- Job: the left side of the frame round the top of a charcoal firebox. It carries the plate in which the free ends of three turning baskets rest.
- Datum: middle of the frame's opening, which is 692 long on this side.
- Front and back rims meet it at both corners. They are hollow, 30 wide and 20 high, with ends cut at 45°, and are vented at their far ends.
- The firebox wall, 1.5 thick, stands under it. The wall's outer face is 26 out from the opening's edge.
- The basket plate, 680 long and 4 thick, is fixed flat against the inner face over its full 20 height.
- Load: about 60 N down from three loaded baskets, 2 mm in from the inner face.
- Heat from open charcoal; cooks' sleeves and cloths brush over the top.
- 300 a year.

The neighbours set the outside at 30 × 20, so the choices left are the wall and the ends. I take rectangular stainless 304 tube with a 1.5 mm wall and 2 mm outside corner radii, which are kind to sleeves and cloths.

Even if the wall below gave no help, 60 N at mid-span makes 60 × 692 / 4 = 10.4 N m. The section modulus is about 865 mm³, so the stress is 12 MPa. A closed section also resists the twist from the plate on its inner face, which an open angle does poorly.

Both ends are sawn at 45°, giving 692 along the inside and 752 along the outside. The mitres leave the ends open into the neighbouring rims, so hot air escapes through their vents and this tube needs no hole of its own.

CAD program (CadQuery, mm):

```python
"""Idle rim, lying along X. The origin is the middle of the tube; the middle of the frame's opening is 241 away toward -Y."""

from math import radians, tan
import cadquery as cq

SHEET = 1.5
BOX_L = 690
WELL_Y = BOX_L + 2
RIM_W = 30
RIM_H = 20
RIM_R = 2
IDLE_RIM_L = WELL_Y + RIM_W
length = IDLE_RIM_L
mitres = (45, 45)

blank_l = length + 2 * RIM_W
bore = (
    cq.Workplane("XY")
    .box(blank_l, RIM_W - 2 * SHEET, RIM_H - 2 * SHEET)
    .edges("|X")
    .fillet(RIM_R - SHEET)
)
tube = cq.Workplane("XY").box(blank_l, RIM_W, RIM_H).edges("|X").fillet(RIM_R).cut(bore)

# Plan outline with the mitred ends, wider and taller than the tube
left, right = (RIM_W * tan(radians(mitre)) for mitre in mitres)
outline = (
    cq.Workplane("XY")
    .polyline([
        (-length / 2 + left, -RIM_W),
        (length / 2 - right, -RIM_W),
        (length / 2 + right, RIM_W),
        (-length / 2 - left, RIM_W),
    ])
    .close()
    .extrude(RIM_H, both=True)
)

result = tube.intersect(outline)
```
